- Job: first reduction, 4:1, behind a motor that turns at up to 1450 r/min. Quiet running matters most here.
- Motor pinion: 11 teeth, normal module 0.6, 20° pressure angle, 20° right-hand helix, profile shift +0.4. Its teeth end 13.5 mm above the motor's joint face, and its axis is 17.56 mm away.
- Shaft: seat of 8.03 mm with a shoulder at 13.8 mm, against which the wheel is pressed from below.
- Below it a thrust washer's face lies at 7.5 mm and must not be touched. The heights are given with the shaft down on this washer; it has 0.4 mm of end play upward.
- Load: 58 N along the teeth's pitch circle and 21 N endways, both reversing; 0.8 N m to the shaft.
- Runs in grease. Yearly need: 5,000.

Four times 11 gives 44 teeth. They have a 20° left-hand helix, and a shift of -0.4 keeps the axis distance at 17.56 mm. The wheel is 28.8 mm over its tips.

I make it 6 mm wide. It then spans 7.8 to 13.8 mm, stays 0.3 mm off the washer, and shares 5.7 mm with the pinion. The helix overlap is 5.7 × sin 20° / (π × 0.6) = 1.03. In one direction of running the endways load lifts the shaft through its 0.4 mm of play, which leaves 5.3 mm and an overlap of 0.96, just short of a whole tooth. Either way the load passes gradually from tooth to tooth, which is what keeps the stage quiet.

The disc is solid, because a recess in 6 mm of width would save little and cost a cut. An 8 mm bore, pressed 0.03 mm tight, carries 0.8 N m without a key.

The blank is turned from 16MnCr5, hobbed on its bore and carburised. The bore is then ground.

The model, in build123d:

```python
"""First wheel."""

from functools import cache
from math import acos, atan2, cos, degrees, hypot, pi, radians, sin, tan
from typing import NamedTuple
from build123d import *

LEAD_IN = 0.4


class Gear(NamedTuple):
    module: float
    teeth: int
    shift: float
    helix: float = 0

    @property
    def pitch_r(self):
        return self.module * self.teeth / cos(radians(self.helix)) / 2

    @property
    def tip_r(self):
        return self.pitch_r + self.module * (1 + self.shift)

    @property
    def root_r(self):
        return self.pitch_r - self.module * (1.25 - self.shift)

    @property
    def twist(self):
        """Degrees that a tooth turns in one millimetre of face."""
        return degrees(tan(radians(self.helix)) / self.pitch_r)


PRESSURE_ANGLE = 20
BACKLASH = 0.08  # times the module, on each gear
FIRST_WHEEL = Gear(0.6, 44, -0.4, -20)
FIRST_W = 6
WHEEL_BORE = 8


def slope(angle):
    return tan(radians(angle))


def polar(r, angle):
    return r * cos(radians(angle)), r * sin(radians(angle))


def half_section(*points):
    """A section of (radius, height) points, to revolve about Z."""
    with BuildSketch(Plane.XZ) as section:
        Polygon(*points, align=None)
    return section.sketch


def shaft_outline(start, steps, edge=LEAD_IN):
    """Outline of a stepped shaft, (diameter, upper end) for each step, with all outer corners chamfered."""
    points, low = [], start
    for k, (d, high) in enumerate(steps):
        r = d / 2
        below = min(edge, r - (steps[k - 1][0] / 2 if k else 0))
        above = min(edge, r - (steps[k + 1][0] / 2 if k + 1 < len(steps) else 0))
        points += [(r - below, low), (r, low + below)] if below > 0 else [(r, low)]
        points += [(r, high - above), (r - above, high)] if above > 0 else [(r, high)]
        low = high
    return [p for p, q in zip(points, [None] + points) if q is None or hypot(p[0] - q[0], p[1] - q[1]) > 1e-6]


def tooth_spaces(gear, z0, z1):
    """What the hob takes away between z0 and z1. At z0 a tooth points along +X."""
    pressure = atan2(slope(PRESSURE_ANGLE), cos(radians(gear.helix)))
    base_r = gear.pitch_r * cos(pressure)
    thick = (pi / 2 + 2 * gear.shift * slope(PRESSURE_ANGLE) - BACKLASH) / gear.teeth
    involute = lambda a: tan(a) - a
    half = lambda r: degrees(thick + involute(pressure) - involute(acos(min(base_r / r, 1))))
    step, blend = 360 / gear.teeth, 0.25 * gear.module
    foot, over = gear.root_r + blend, gear.tip_r + 0.05
    flank = (foot, (foot + over) / 2, over)
    with BuildSketch(Plane.XY.offset(z0)) as spaces:
        Circle(gear.tip_r + 1)
        with BuildLine():
            for a in (k * step for k in range(gear.teeth)):
                run = half(foot) + degrees(0.7 * blend / gear.root_r)
                ThreePointArc(*(polar(r, a - half(r)) for r in flank))
                Line(polar(over, a - half(over)), polar(over, a + half(over)))
                ThreePointArc(*(polar(r, a + half(r)) for r in flank))
                Polyline(polar(foot, a + half(foot)), polar(gear.root_r, a + run), polar(gear.root_r, a + step - run), polar(foot, a + step - half(foot)))
        make_face(mode=Mode.SUBTRACT)
    if gear.helix:
        return Solid.extrude_linear_with_rotation(spaces.sketch.face(), (0, 0, z0), (0, 0, z1 - z0), gear.twist * (z1 - z0))
    return Solid.extrude(spaces.sketch.face(), (0, 0, z1 - z0))


def wheel(gear, steps, bore):
    """Origin in the middle of its lower face."""
    length = steps[-1][1]
    with BuildPart() as blank:
        revolve(half_section((bore / 2, LEAD_IN), (bore / 2 + LEAD_IN, 0), *shaft_outline(0, steps, 0.3), (bore / 2 + LEAD_IN, length), (bore / 2, length - LEAD_IN)), Axis.Z)
        add(tooth_spaces(gear, 0, steps[0][1]), mode=Mode.SUBTRACT)
    return blank.part


FIRST_WHEEL_STEPS = [(2 * FIRST_WHEEL.tip_r, FIRST_W)]


@cache
def make_first_wheel():
    return wheel(FIRST_WHEEL, FIRST_WHEEL_STEPS, WHEEL_BORE)


result = make_first_wheel()
```
